This roof closes an ultrasound head that dips into water, and carries the array below it (about 3 kg). The seam is z = 0, the neck's axis the middle.

- Array housing: a circle of 264 mm cut by flats 164 mm apart, corners R12, wall 3 mm, with a foam seal. Six posts reach z = 0 at (±104, ±50) and (0, ±74), for 3.5 mm tapping screws from above. Those at (−104, −50) and (104, 50) have pips 6 mm across, 1.5 high.
- Neck collar: a flange of 85 mm with its top at z = 43, then a tube of 79 mm up to z = 58.
- Cable gland M25 at (−45, 56), upright, sealing at z = 43, nut behind.
- Two handle feet stand on the roof at (±90, 0), each held by a 3.5 mm screw from inside.

Hands pull with 100 N. In use water may stand up to z = 50 mm, and none may get in. Wiped often. 150 a year.

So many bosses, wells and seats in one thin shell suit injection moulding, in PC-ABS with a 3 mm wall. The roof rises from eaves at 14 mm to the neck, so water runs off. The eaves are rounded 5 mm outside and 2 inside, which keeps the wall even.

A short tube round the neck is glued to the collar and stands on its flange, so weight doesn't rest on glue alone. Shared evenly, the load per screw is (30 + 100) / 6 = 22 N. A hand at one corner may put its whole pull on the nearest screw: 30 / 6 + 100 = 105 N, still little for a 3.5 mm screw 10 mm deep in plastic.

The six screws sit in wells with a 4 mm floor, where washers seal them. Left open, each well would keep water up to 14.5 mm deep after a dip, and at under 9 mm across no cloth reaches into it. So once the screws are tight, each well gets a plug of soft silicone cord, 9 mm across and 18 mm long, pressed in over the screw and cut flush with the roof. The well's mouth, 8.7 mm wide, squeezes it by only 0.3 mm, so it goes in wet with neutral-cure silicone sealant. A thin nylon line beside it lets the air out, and is then drawn. To open the head, the plugs are dug out, and new ones put in afterwards. Four well bosses stand free. The two beside the flats run into the wall and would leave sharp clefts there, so they are joined to it fully. Each boss root has a 1.5 mm fillet. A socket and a slot fit the two pips: one centres the cover, the other only stops it turning. A flat-topped boss of 42 mm gives the gland its sealing face.

CAD program (FreeCAD, mm):

```python
"""Head cover. The seam lies at z = -262 here, not at 0; the neck's axis is z."""

import math
import FreeCAD as App
import Part
from FreeCAD import Vector

Z = Vector(0, 0, 1)
ORIGIN = Vector(0, 0, 0)
BOND = 0.03


def corners(x, y):
    return [(-x, -y), (x, -y), (x, y), (-x, y)]


def middle(edge):
    return edge.valueAt((edge.FirstParameter + edge.LastParameter) / 2)


def turned(r0, z0, r1, z1, x=0, y=0):
    """A cone about a vertical axis, from (r0, z0) up to (r1, z1)."""
    return Part.makeCone(r0, r1, z1 - z0, Vector(x, y, z0))


class HEAD:
    r = 132
    half = 82
    corner = 12
    wall = 3
    roof = -214
    eaves = -248
    seam = -262


HEAD_ROUND, HEAD_ROOT = 5, HEAD.wall / 2  # the outside radius of the eaves, one wall less inside; the fillet at the root of each boss


class NECK:
    r = 42.5
    collar = -204
    shoulder = -219


COVER_SPOTS = corners(104, 50) + [(0, 74), (0, -74)]
WELL_FLOOR = 4  # under the screws' heads; a silicone plug, cut flush with the roof, closes each well over its screw


class CABLE_BOSS:
    """On the roof's far side, for the therapy cable's gland."""
    at = Vector(-45, 56, -219)
    r = 21
    m = 25


def head_outline(inset, z):
    """The edges of a disc with two flat sides and rounded corners, counter-clockwise."""
    r, half, corner = HEAD.r - inset, HEAD.half - inset, HEAD.corner - inset
    cy = HEAD.half - HEAD.corner
    cx = math.sqrt((HEAD.r - HEAD.corner) ** 2 - cy ** 2)
    a = math.atan2(cy, cx)
    m = (a + math.pi / 2) / 2
    ax, ay = r * math.cos(a), r * math.sin(a)
    mx, my = cx + corner * math.cos(m), cy + corner * math.sin(m)

    def arc(*points):
        return Part.Arc(*[Vector(x, y, z) for x, y in points]).toShape()

    def line(*points):
        return Part.LineSegment(*[Vector(x, y, z) for x, y in points]).toShape()

    return [
        arc((ax, -ay), (r, 0), (ax, ay)),
        arc((ax, ay), (mx, my), (cx, half)),
        line((cx, half), (-cx, half)),
        arc((-cx, half), (-mx, my), (-ax, ay)),
        arc((-ax, ay), (-r, 0), (-ax, -ay)),
        arc((-ax, -ay), (-mx, -my), (-cx, -half)),
        line((-cx, -half), (cx, -half)),
        arc((cx, -half), (mx, -my), (ax, -ay)),
    ]


def roof(inset):
    """From the outline at the seam, over the eaves, up to a circle round the neck."""
    level = HEAD.eaves - 0.65 * inset
    low = head_outline(inset, HEAD.seam)
    eaves = head_outline(inset + 0.3, level)

    def on_neck(p):
        scale = (NECK.r - 1) / math.hypot(p.x, p.y)
        return Vector(p.x * scale, p.y * scale, HEAD.roof - 1.1 * inset)

    neck = []
    for e in eaves:
        points = (e.valueAt(e.FirstParameter), middle(e), e.valueAt(e.LastParameter))
        neck.append(Part.Arc(*[on_neck(p) for p in points]).toShape())
    body = Part.makeLoft([Part.Wire(low), Part.Wire(eaves), Part.Wire(neck)], True, True)
    return body.makeFillet(HEAD_ROUND - inset, [e for e in body.Edges if abs(e.CenterOfMass.z - level) < 0.1])


def round_root(before, boss, after):
    """Fillets the last boss where it meets the cover's roof and wall."""
    old = Part.Compound(before.Edges + boss.Edges)
    root = [e for e in after.Edges
            if middle(e).z > HEAD.seam + 0.1 and Part.Vertex(middle(e)).distToShape(old)[0] > 0.01]
    return after.makeFillet(HEAD_ROOT, root)


COLLAR_R, FOOT_SEAT = NECK.r - HEAD.wall, -244
FEET = [(-90, 0), (90, 0)]  # one screw goes up into each handle's foot


class POST_PILOT:
    r = 3
    high = 1.5


PILOT_POSTS = COVER_SPOTS[0:4:2]  # two of the array's posts centre the cover, in a socket and a slot


def cable_boss(inset):
    b = CABLE_BOSS
    top = b.at.z - inset
    boss = turned(b.r - inset + 0.5, HEAD.eaves, b.r - inset, top, b.at.x, b.at.y)
    rim = [e for e in boss.Edges if e.BoundBox.ZMin > top - 0.1]
    return boss.makeFillet(HEAD.wall + HEAD_ROOT - inset, rim)


def head_cover_outside():
    floor = HEAD.seam + WELL_FLOOR
    body = roof(0)
    neck = turned(NECK.r, HEAD.roof - 2, NECK.r - 0.2, NECK.collar)
    for boss in (neck, cable_boss(0)):
        body = round_root(body, boss, body.fuse(boss))
    for x, y in COVER_SPOTS:
        body = body.cut(turned(4.1, floor, 4.7, HEAD.roof, x, y))
        body = body.cut(turned(2, HEAD.seam, 2.05, floor, x, y))
    return body


SCREW_BOSS = [(6.2, HEAD.seam), (6.8, HEAD.roof)]  # (r, z) round each screw's well


def side_boss(y):
    """A screw boss that runs out through the flat side."""
    wires = []
    for r, z in SCREW_BOSS:
        a, b = Vector(-r, abs(y), z), Vector(r, abs(y), z)
        c, d = Vector(r, HEAD.r, z), Vector(-r, HEAD.r, z)
        wires.append(Part.Wire([
            Part.Arc(a, Vector(0, abs(y) - r, z), b).toShape(),
            Part.LineSegment(b, c).toShape(),
            Part.LineSegment(c, d).toShape(),
            Part.LineSegment(d, a).toShape(),
        ]))
    boss = Part.makeLoft(wires, True, True)
    if y < 0:
        boss.rotate(ORIGIN, Z, 180)
    return boss


def head_cover_room():
    """Four screw bosses stand free; the two at the flat sides are joined fully to the wall."""
    room = roof(HEAD.wall)
    room = room.cut(Part.makeBox(300, 200, 20, Vector(-150, -100, NECK.shoulder)))
    room = room.fuse(cable_boss(HEAD.wall))
    (r0, z0), (r1, z1) = SCREW_BOSS
    bosses = [turned(r0, z0, r1, z1, x, y) for x, y in COVER_SPOTS[:4]]
    bosses += [side_boss(y) for _, y in COVER_SPOTS[4:]]
    bosses += [turned(4, FOOT_SEAT, 4.3, FOOT_SEAT + 20, x, y) for x, y in FEET]
    for boss in bosses:
        room = round_root(room, boss, room.cut(boss))
    return room


b = CABLE_BOSS
part = head_cover_outside().cut(head_cover_room())
part = part.cut(turned(COLLAR_R + 0.17, NECK.shoulder, COLLAR_R + BOND, NECK.collar))
part = part.cut(turned(b.m / 2 + 0.3, b.at.z - HEAD.wall, b.m / 2 + 0.2, b.at.z, b.at.x, b.at.y))
for x, y in FEET:
    part = part.cut(turned(2.15, FOOT_SEAT, 1.95, FOOT_SEAT + 20, x, y))

socket, slot = [Vector(x, y, HEAD.seam) for x, y in PILOT_POSTS]
r = POST_PILOT.r + 0.15
part = part.cut(Part.makeCylinder(r, POST_PILOT.high + 0.2, socket))
oblong = Part.Wire([
    Part.LineSegment(Vector(-1, -r, 0), Vector(1, -r, 0)).toShape(),
    Part.Arc(Vector(1, -r, 0), Vector(1 + r, 0, 0), Vector(1, r, 0)).toShape(),
    Part.LineSegment(Vector(1, r, 0), Vector(-1, r, 0)).toShape(),
    Part.Arc(Vector(-1, r, 0), Vector(-1 - r, 0, 0), Vector(-1, -r, 0)).toShape(),
])
slot_tool = Part.Face(oblong).extrude(Z * (POST_PILOT.high + 0.2))
angle = math.degrees(math.atan2(slot.y - socket.y, slot.x - socket.x))
slot_tool.Placement = App.Placement(slot, App.Rotation(Z, angle))
part = part.cut(slot_tool)

result = part
Part.show(result)
```
